The lower arm of a robot is cast aluminium and is screwed to its shoulder reducer by fifteen M12 cap screws of class 12.9, in three equal groups. Each screw pulls with about 70 kN, and its 18 mm head would sink into the casting. Design what goes between the heads and the casting for one group.

Datum is the joint's axis. The five screws of a group stand on a 71 mm radius, 20° apart. They sit in a flat recess of 83.5 mm radius; inside 55 mm radius there is a grease nipple. The casting under the heads is 24 mm thick. The screws are 45 mm long, and need at least 16 mm in the reducer's threads, which are 20 deep. Spatter and damp reach this place. At three an arm, the yearly number is 1,200.

Under a bare head the pressure is 70 kN on the ring from 13.5 to 18 mm, 111 mm², or 630 MPa. Cast aluminium can't take that, and mild steel would yield too. So the plate is 450 HB wear steel.

At 4 mm thick it spreads the load at about 45°, to a ring some 26 mm across, slightly cut off at the plate's edges, which brings the casting down to roughly 190 MPa. It also leaves 45 − 4 − 24 = 17 mm of screw in the reducer.

One arc serves all five screws. Separate washers of 26 mm would overlap, as the screws stand only 25 mm apart. The arc is 24 mm wide, from 58.9 to 82.9 mm radius, so it clears both the recess's wall and the nipple. Its ends are rounded about the last screws. It is laser-cut with 13.5 mm holes and tumbled, so no burr lies under a head. Zinc plating keeps rust off, and baking afterwards drives out the hydrogen that could crack steel this hard.

CAD program (OpenSCAD, mm):

```openscad
// J2 hub plate.

$fn = 192;

HUB_PLATE_T = 4;
J2_PLATE_W = 24;
hub_pcd = 142;
hub_angles = [for (k = [-2:2]) 60 + k * 20];  // one of the three groups of hub screws
hub_clear = 13.5;  // M12

r = J2_PLATE_W / 2;
mid_r = hub_pcd / 2 - 0.1;  // middle of the curved part
lean = acos(mid_r / (hub_pcd / 2));  // from an end hole to where its straight sides meet the curve
first = hub_angles[0];
last = hub_angles[len(hub_angles) - 1];

function polar(radius, angle) = radius * [cos(angle), sin(angle)];

function arc(at, radius, from, to) =
    let (n = ceil(abs(to - from) * $fn / 360))
    [for (i = [0:n]) at + polar(radius, from + (to - from) * i / n)];

// An arc under one of the three groups of hub screws.
module outline() {
    polygon(concat(
        arc([0, 0], mid_r + r, first + lean, last - lean),
        arc(polar(hub_pcd / 2, last), r, last - lean, last - lean + 180),
        arc([0, 0], mid_r - r, last - lean, first + lean),
        arc(polar(hub_pcd / 2, first), r, first + lean + 180, first + lean + 360)
    ));
}

linear_extrude(HUB_PLATE_T)
    difference() {
        outline();
        for (a = hub_angles)
            translate(polar(hub_pcd / 2, a))
                circle(d = hub_clear);
    }
```
